- Connects the last joint of a robot arm to the force sensor that carries the tool. Datum: the joint's plane.
- The joint's drive is 58 mm across up to 10.5 mm, with four radial M3 threads at 5.5 mm, in a wall 4 mm thick. Behind that it is 50 mm across or less, and ends at 33.6 mm.
- The sensor, 45 mm across, starts at 60 mm. Its back has six M4 threads on a 32 mm circle.
- Its amplifier, a disc of 53.9 × 5 mm, sits inside between drive and sensor. The sensor's 2 mm lead comes back in from the side, and four thin wires go on to the tool.
- Torque 12 N m at peak; bending 3 N m.
- It hangs at the arm's far end, so every gram counts. Damp cloths splash it.
- Six a year.

Weight decides the material. This shape has about 75 cm³, which is 76 g in PA12 and 200 g in aluminium. Powder printing also makes the side hole and the ledge in one go, without tooling. But it holds only about ±0.3 mm here, while the drive has 0.2 mm of play in its socket and the amplifier 0.1 mm in its bore, so straight from the printer either may not go in. Both bores are therefore printed 0.6 mm under size, which leaves 0.3 to 0.9 mm to take off, and turned to 58.2 mm and 54 mm, each +0.1/0 mm, so that neither play gets smaller.

The sleeve is 65 mm across. A 58.2 mm socket slides over the drive, and a 54 mm bore behind it clears the motor. The amplifier goes in from the open end and is glued against a ledge at 46 mm, which leaves 7.4 mm for its wires above the drive. The sensor's lead enters there, through a 6 mm hole at 37 mm. Left open, this hole lets splashes in to the amplifier, through a gap of 2 mm all round the lead, so it is filled with neutral-cure silicone once the lead is in.

A 6 mm end wall carries the sensor on six M4, with an 8 mm hole for the tool's wires. The four radial M3 share 12 N m at a 29 mm radius, about 100 N each. Their heads are sunk 1 mm, so a 6 mm screw reaches 3.5 mm into the drive instead of 2.5 mm.

The part in FreeCAD (millimetres):

```python
"""Wrist sleeve."""

from math import cos, radians, sin
import FreeCAD as App
import Part
from FreeCAD import Vector

CLEARANCE = {2: 2.4, 2.5: 2.9, 3: 3.4, 4: 4.5, 5: 5.5, 6: 6.6, 8: 9}
SUNK_HEAD = {3: 6.72, 4: 8.96, 5: 11.2}  # across
LEAD = 0.5
DOWN = Vector(0, 0, -1)
DISC_GRIP = 10.5
DRIVE_D, COLLAR_D, LINK_D = 58, 63.4, 65  # diameters of the drive, the collar, the link beside it
SCREWS = 4
COLLAR_GAP = 0.3
SCREW_Z = 5.5
SCREW_BELOW = 0.2
PRINTED_PLAY = 0.2
WRIST_SLEEVE_L, WRIST_SLEEVE_END, WRIST_LEDGE, WRIST_BORE, SENSOR_LEAD_Z = 60, 6, 46, (54, 48), 37
SENSOR_BOLTS = 32
SENSOR_BORE = 8
OVER = 1  # how far the cutters stand out of the face


def plain(at, along, d, depth):
    return Part.makeCylinder(d / 2, depth + OVER, at - along * OVER, along)


def clear(at, along, m, depth):
    """A screw's clearance hole."""
    return plain(at, along, CLEARANCE[m], depth)


def sunk(at, along, m, depth, below=0.0):
    """A countersunk clearance hole, with the head so far below the face."""
    r = CLEARANCE[m] / 2
    head_r = SUNK_HEAD[m] / 2 + below
    head_depth = head_r - r
    head = Part.makeCone(head_r + OVER, r, head_depth + OVER, at - along * OVER, along)
    shank = Part.makeCylinder(r, depth - head_depth, at + along * head_depth, along)
    return head.fuse(shank)


def polar(r, angle, z=0.0):
    return Vector(r * cos(radians(angle)), r * sin(radians(angle)), z)


def circle(d, count, first=0.0, z=0.0):
    """The places on a bolt circle."""
    return [polar(d / 2, first + 360 * k / count, z) for k in range(count)]


def radial(d, count, z):
    """Place and direction of holes that point at the axis."""
    return [(p, Vector(-2 * p.x / d, -2 * p.y / d, 0)) for p in circle(d, count, 180 / count, z)]


def corners(outline):
    """An outline of (diameter, z) or (diameter, z, chamfer) as points on the XZ plane, with its chamfers cut."""
    points, out = [Vector(p[0] / 2, 0, p[1]) for p in outline], []
    for k, p in enumerate(points):
        c = outline[k][2] if len(outline[k]) > 2 else 0
        if c:
            for q in (points[k - 1], points[(k + 1) % len(points)]):
                out.append(p + (q - p).normalize() * c)
        else:
            out.append(p)
    return out


def turned(outline, bores):
    """A piece revolved about z, and drilled."""
    points = corners(outline)
    profile = Part.Face(Part.makePolygon(points + [points[0]]))
    piece = profile.revolve(Vector(0, 0, 0), Vector(0, 0, 1), 360)
    for bore in bores:
        piece = piece.cut(bore)
    return piece


def wrist_sleeve_plan():
    """The socket and the bore behind it are printed 0.6 under size, and turned to the sizes here, +0.1/0. Silicone fills the side hole round the lead."""
    end = WRIST_SLEEVE_L - WRIST_SLEEVE_END
    bore = DRIVE_D + PRINTED_PLAY
    outline = [
        (bore, COLLAR_GAP, LEAD),
        (LINK_D, COLLAR_GAP, 0.3),
        (LINK_D, WRIST_SLEEVE_L, 1),
        (SENSOR_BORE, WRIST_SLEEVE_L),
        (SENSOR_BORE, end),
        (WRIST_BORE[1], end),
        (WRIST_BORE[1], WRIST_LEDGE),
        (WRIST_BORE[0], WRIST_LEDGE),
        (WRIST_BORE[0], DISC_GRIP),
        (bore, DISC_GRIP),
    ]
    bores = [clear(p, DOWN, 4, WRIST_SLEEVE_END + OVER) for p in circle(SENSOR_BOLTS, 6, 15, WRIST_SLEEVE_L)]
    bores.append(plain(Vector(0, LINK_D / 2, SENSOR_LEAD_Z), Vector(0, -1, 0), 6, 7))
    for p, way in radial(LINK_D, SCREWS, SCREW_Z):
        bores.append(sunk(p, way, 3, (LINK_D - DRIVE_D) / 2 + 1, SCREW_BELOW + (LINK_D - COLLAR_D) / 2))
    return outline, bores


result = turned(*wrist_sleeve_plan())
Part.show(result)
```
